A power shelf hangs in a 19-inch rack by one bracket on each side. Design the left one. Datum: x from the shelf's middle, y back from the front face, z up from the underside; mm.
- Rack to IEC 60297, 4U: overall half-width 241.3; M6 screws at x -232.55, z 37.7 and 139.3. The post's inner edge is at x -225.
- Shelf wall: outer face x -218. M4 screws hold the bracket at (y,z) (36,54.5) (52,54.5) (24,163.5) (51,163.5), with heads 3.1 high.
- An M5 panel pivot with a 3.7 high head also passes through at (10,62.5).
- The full shelf weighs 25 kg, with its centre of mass about 190 behind the front; each bracket takes half.
- Dry cabinet, 3,000 a year.

The weight hangs behind the posts, so it tries to pull the lower rack screw out. Half the shelf gives 12.5 x 9.81 x 0.19 = 23 Nm. Over the 123 mm from the flange's top edge to the lower slot, that is about 190 N.

This force bends the flange about 12.5 from the wall leg. Spread over some 40 mm of height, the stress is about 90 MPa in 2 mm steel. In 1.2 it would be about 250, past the 140 MPa yield that DC01 is sure to have. So it is 2 mm DC01, laser-cut, folded once and zinc-plated.

The wall leg runs back 60 and takes all four screws. A tongue carries it up to z 171.5 for the upper pair, while the rack flange ends at z 161. The pivot head comes out to x -223.7, which leaves 1.3 to the post.

Slots of 11 x 7 let the M6 screws find the rack's threads. The flange's outer corners are chamfered 2.

The part in CadQuery (millimetres):

```python
"""Left ear."""

import cadquery as cq

EAR_T = 2
CLEAR = {3: 3.4, 4: 4.5, 5: 5.5, 6: 6.6, 8: 9}
WALL = 218
TOP = 175
SHOULDER = TOP - 3.5
RACK_W, RACK_PITCH, RACK_ZS, RACK_SLOT = 482.6, 465.1, (37.7, 139.3), (11, 7)
EAR_Z, EAR_TOP, EAR_D = 8, 161, 60
PIVOT_Y, PIVOT_Z, PIVOT_D = 10, 62.5, 5

RIM_SCREW_Z, EAR_SCREW_YS = 54.5, (36, 52)
EAR_LOW = [(y, RIM_SCREW_Z) for y in EAR_SCREW_YS]
STRIP_SCREW_YS = (24, 51)
EAR_HIGH = [(y, 163.5) for y in STRIP_SCREW_YS]
PIVOTS = [(PIVOT_Y, PIVOT_Z)]


def holes(places, d, reach=7):
    return (
        cq.Workplane("YZ", origin=(side * WALL, 0, 0))
        .pushPoints(places)
        .circle(d / 2)
        .extrude(reach, both=True)
    )


side = -1

near, far = side * WALL, side * (WALL + EAR_T)
tip = side * RACK_W / 2
bend = 2 * EAR_T  # outside radius of the fold

# Folded sheet: the wall side and the rack flange
ear = (
    cq.Workplane("XY", origin=(0, 0, EAR_Z))
    .moveTo(near, EAR_D)
    .lineTo(near, bend)
    .tangentArcPoint((near + side * bend, 0), relative=False)
    .lineTo(tip, 0)
    .lineTo(tip, EAR_T)
    .lineTo(near + side * bend, EAR_T)
    .tangentArcPoint((far, bend), relative=False)
    .lineTo(far, EAR_D)
    .close()
    .extrude(EAR_TOP - EAR_Z)
)

# Tab above the flange
tab_y = 2 * EAR_T + 1
ear = ear.union(
    cq.Workplane("XY")
    .box(EAR_T, EAR_D - tab_y, SHOULDER - EAR_TOP, centered=False)
    .translate((min(near, far), tab_y, EAR_TOP))
)

ear = ear.edges("|Y and <X").chamfer(2)
ear = ear.edges("|X and >Z").fillet(4)

# Rack slots
ear = ear.cut(
    cq.Workplane("XZ")
    .pushPoints([(side * RACK_PITCH / 2, z) for z in RACK_ZS])
    .slot2D(*RACK_SLOT)
    .extrude(-EAR_T)
)

ear = ear.cut(holes(EAR_LOW + EAR_HIGH, CLEAR[4]))
ear = ear.cut(holes(PIVOTS, PIVOT_D + 0.3))

result = ear
```
